A folding arm is locked by a hand lever whose cam presses on a cast aluminium lug. The lug needs a hard face under the cam, and that face is your part: 200,000 a year.

Take the rod's axis at the floor of the lug's pocket as datum. The floor is 23 mm wide and runs from 5.2 mm on the open side to 6.2 mm on the arm side; the pocket is 2.5 mm deep, but a hollow for the cam lowers its walls beside the plate to 1.7 mm on the open side and 2.1 mm on the arm side. Both ends of the pocket are open, so the plate is glued in. A slot 6 mm wide comes in from the open side and ends 2.5 mm past the axis. The 5 mm rod swings in and out through it.

The cam is die-cast aluminium, 11 mm in radius and 24 mm wide, with a 5.6 mm slot for the rod. It presses with 3300 N and slides whenever the arm is locked. The rod's nut takes up any thickness to 2 mm. Expect spray chemicals and grit.

The part is a flat shim, so at 200,000 a year it is blanked from strip in one stroke. Stainless 304 resists the chemicals, and its harder face keeps the cam from digging into the cast lug.

The outline is a U, 22 × 11 mm, which drops into the pocket with 0.4 mm of play between its two walls. Glue keeps it from sliding out at the open ends or falling out when the lever is open, and a gauge in the lug's slot centres it while the glue sets. Its slot is 6.4 mm wide, a little more than the lug's, so that the rod never catches an edge as it swings in. The slot stops 2.7 mm past the rod's axis and leaves a bridge of 3.3 mm that keeps both legs in one piece.

Each leg is 7.8 mm wide, so the cam bears on 15.6 mm in all, at 3300/15.6 = 210 N per mm. The floor backs the plate fully, so 1 mm of thickness is enough. The softer cam will bed in first; how fast it wears is to be tested.

The part in CadQuery (millimetres):

```python
"""Wear plate."""

import cadquery as cq

WEAR_T = 1  # stainless plate under the cam


def both_sides(half):
    return [*half, *[(-x, y) for x, y in reversed(half)]]


WEAR_PLATE = both_sides([(3.2, 2.7), (3.2, -5), (11, -5), (11, 6)])

plate = (
    cq.Workplane("XY")
    .polyline(WEAR_PLATE)
    .close()
    .extrude(WEAR_T)
    .edges("|Z")
    .edges(cq.selectors.BoxSelector((-4, -6, -1), (4, 4, WEAR_T + 1)))
    .fillet(0.5)
    .edges("|Z and (<X or >X)")
    .fillet(1)
)

result = plate
```
